A rotor of 2.2 kg that runs at up to 3000 rpm needs a place at its rear end where up to 30 g mm of unbalance can be corrected without cutting into the magnets. Measured rearward from the end face of the 72 mm core, the shaft is 36.04 mm across up to a 39 mm collar, which stands from 8 to 10 mm and must stop the piece as it is pressed on. Stationary parts begin at 74 mm diameter and 14 mm behind the core; the rotor's inertia should be high, the air inside reaches about 100 °C, and 30,000 a year are made.

Adding weight is quicker to correct than drilling it away, and leaves no chips near magnets. The rear face therefore has a dish, 62 mm across and 2 mm deep, for balancing putty. The 4 mm rim round it backs the putty as it is flung outward: 1.2 g of putty at 2 g/cm³, laid flush in an 8 mm wide patch along the rim, has its centre about 25 mm from the axis, so it corrects 30 g mm and pulls with only 3 N at 3000 rpm.

The floor of the dish also meets the shaft's collar, so the disc is 8 mm thick at the bore and 10 mm at the rim. Its 36 mm bore presses on with 0.04 mm of interference, after a 0.5 mm lead-in.

At 70 mm across it clears the stationary parts by 2 mm all round and adds about 1.5 kg cm² of inertia. Free-cutting steel turns quickly from bar, and zinc keeps rust off. The price of steel here is some flux lost at the magnets' ends.

The part in CadQuery (millimetres):

```python
"""Balancing disc."""

import cadquery as cq

LEAD_IN = 0.5
SEAT_D = 36
DISC_D, DISC_T, DISH_D, DISH_DEPTH = 70, 10, 62, 2  # the dish takes the balancing putty

# (radius, z) corners of a body of revolution
DISC_RIM = [(DISC_D / 2 - LEAD_IN, DISC_T), (DISC_D / 2, DISC_T - LEAD_IN), (DISC_D / 2, 0)]
DISC_BORE = [
    (DISH_D / 2, DISC_T),
    (DISH_D / 2, DISC_T - DISH_DEPTH),
    (SEAT_D / 2 + LEAD_IN, DISC_T - DISH_DEPTH),
    (SEAT_D / 2, DISC_T - DISH_DEPTH - LEAD_IN),
    (SEAT_D / 2, 0),
]

disc = (
    cq.Workplane("XZ")
    .polyline(DISC_RIM + DISC_BORE[::-1])
    .close()
    .revolve(360, (0, 0, 0), (0, 1, 0))
)

result = disc
```
